Please design the lid above the drone's speed controllers. It has two jobs: it opens without tools, and it feeds outside air to a heat sink in flight without standing proud of the fuselage.

Datum: x forward from the wing's leading edge, z up from the ground, in mm. The opening runs from x −22 to −150 and is 50 wide; its corners are cut at 45 degrees, 12 in front and 19 behind. The seat is flat at z 139. The fuselage's crown above it is at z 149.5 near x −65 and falls to 143 at the rear end. Magnets of 6 diameter lie flush in the seat on the centreline at x −29 and x −142.

The heat sink is 42 long and 22 wide, centred at x −95, with its top at z 112. Suction on the lid is about 2.5 N. Yearly need: 60.

Between the flat seat and the crown there are only 4 to 10 mm, so I fill that height instead of making a thin shell. In foaming PLA the block stays light, and its flat underside is a natural printing face. The gap to the opening is 0.3 mm.

The air comes through a flush inlet. Its floor slopes down from the crown at x −42 to z 142 at x −80 while its width grows from just under 6 to 22 mm, as wide as the heat sink. The air then passes under a 2 mm lip and drops through the lid just behind x −84, above the sink. A 1.2 mm vane stands under the lip and halves the width that has to be bridged in printing.

Two magnets in 3 mm pockets face those in the seat and hold the lid against the 2.5 N. At the thin rear end about 2 mm stays above the pocket.

CAD program (CadQuery, mm):

```python
"""Avionics hatch. Its flush inlet cools the speed controllers."""

import math
import cadquery as cq

LEFT, RIGHT = 1, -1
SIDES = (LEFT, RIGHT)
GLUE_GAP = 0.1
HATCH_GAP = 0.3
MAGNET_D, MAGNET_H = 6, 3
RIB = 1.2
CENTRE_ROWS = [(6, 69, 6, 149, 76, 2.3, 2.3), (-30, 68.5, 7, 149.5, 77, 2.35, 2.3), (-65, 67.5, 10, 149.5, 80, 2.45, 2.3),
               (-100, 65, 16, 148, 84, 2.55, 2.3), (-136, 61, 26, 145, 89, 2.65, 2.3)]
REAR_ROWS = [CENTRE_ROWS[-1], (-163, 55.5, 36, 141, 92, 2.7, 2.25), (-190, 47, 48, 135, 94, 2.6, 2.2),
             (-217, 35.5, 60.5, 126.5, 95, 2.35, 2.1), (-243, 21.5, 73.5, 116.5, 95, 2, 2)]
LID_FRONT, LID_END, LID_HALF, LID_SILL = -22, -150, 25, 139  # the avionics hatch
INLET_TIP, INLET_MOUTH, INLET_W, INLET_FLOOR = -42, -80, 22, 142
LID_MAGNETS = [(-29, 0), (-142, 0)]


def prism(points, z):
    """An outline in plan, between two heights."""
    return cq.Workplane("XY", origin=(0, 0, z[0])).polyline(points).close().extrude(z[1] - z[0])


def both_sides(half):
    return half + [(x, -y) for x, y in reversed(half)]


def pod_row(rows, x):
    a, b = next(((a, b) for a, b in zip(rows, rows[1:]) if x >= b[0]), rows[-2:])
    return tuple(p + (q - p) * (x - a[0]) / (b[0] - a[0]) for p, q in zip(a, b))


def pod_point(row, angle):
    """On the superellipse of that row, at an angle above its waist."""
    x, half, belly, back, waist, above, below = row
    c, s = math.cos(math.radians(angle)), math.sin(math.radians(angle))
    high, power = (back - waist, above) if s > 0 else (waist - belly, below)
    reach = (abs(c) ** power + abs(s) ** power) ** (-1 / power)
    return cq.Vector(x, half * c * reach, waist + high * s * reach)


def pod_section(row):
    halves, step = [], math.pi / 8
    for side in SIDES:
        points = [pod_point(row, 90 - side * 22.5 * k) for k in range(9)]
        ways = [cq.Vector(0, way * side * row[1] * step, 0) for way in (1, -1)]
        halves.append(cq.Edge.makeSpline(points, tangents=ways, parameters=list(range(9)), scale=False))
    return cq.Wire.assembleEdges(halves)


def pod_body(rows):
    """The pod between the first and the last row."""
    return cq.Workplane(obj=cq.Solid.makeLoft([pod_section(row) for row in rows]))


def lid_outline(grow=0):
    half = LID_HALF + grow
    return both_sides([(LID_FRONT + grow, half - 12), (LID_FRONT + grow - 12, half), (LID_END - grow + 19, half), (LID_END - grow, half - 19)])


back = pod_row(CENTRE_ROWS, INLET_MOUTH)[3]
inlet_side = (
    cq.Workplane("XZ")
    .polyline([(INLET_TIP, back + 0.6), (INLET_MOUTH, INLET_FLOOR), (INLET_MOUTH - 4, LID_SILL - 0.5), (INLET_MOUTH - 15, LID_SILL - 0.5),
               (INLET_MOUTH - 6, back - 2), (INLET_MOUTH, back - 2), (INLET_MOUTH, 158), (INLET_TIP, 158)])
    .close()
    .extrude(20, both=True)
)
# a vane under the lip
vane = (
    cq.Workplane("XY")
    .box(20, RIB, 160 - (LID_SILL - 1), centered=(False, True, False))
    .translate((INLET_MOUTH - 20, 0, LID_SILL - 1))
)
inlet = (
    prism(both_sides([(INLET_TIP + 4, 2.5), (INLET_TIP - 12, 4), (INLET_TIP - 24, 8.5), (INLET_MOUTH, INLET_W / 2), (INLET_MOUTH - 16, INLET_W / 2)]), (LID_SILL - 1, 160))
    .intersect(inlet_side)
    .cut(vane)
)

magnet_pockets = (
    cq.Workplane("XY", origin=(0, 0, LID_SILL - 0.5))
    .pushPoints(LID_MAGNETS)
    .circle(MAGNET_D / 2 + GLUE_GAP)
    .extrude(MAGNET_H + 0.5)
)

hatch = (
    pod_body(CENTRE_ROWS)
    .union(pod_body(REAR_ROWS))
    .intersect(prism(lid_outline(-HATCH_GAP), (LID_SILL, 160)))
    .cut(inlet)
    .cut(magnet_pockets)
)

result = hatch
```
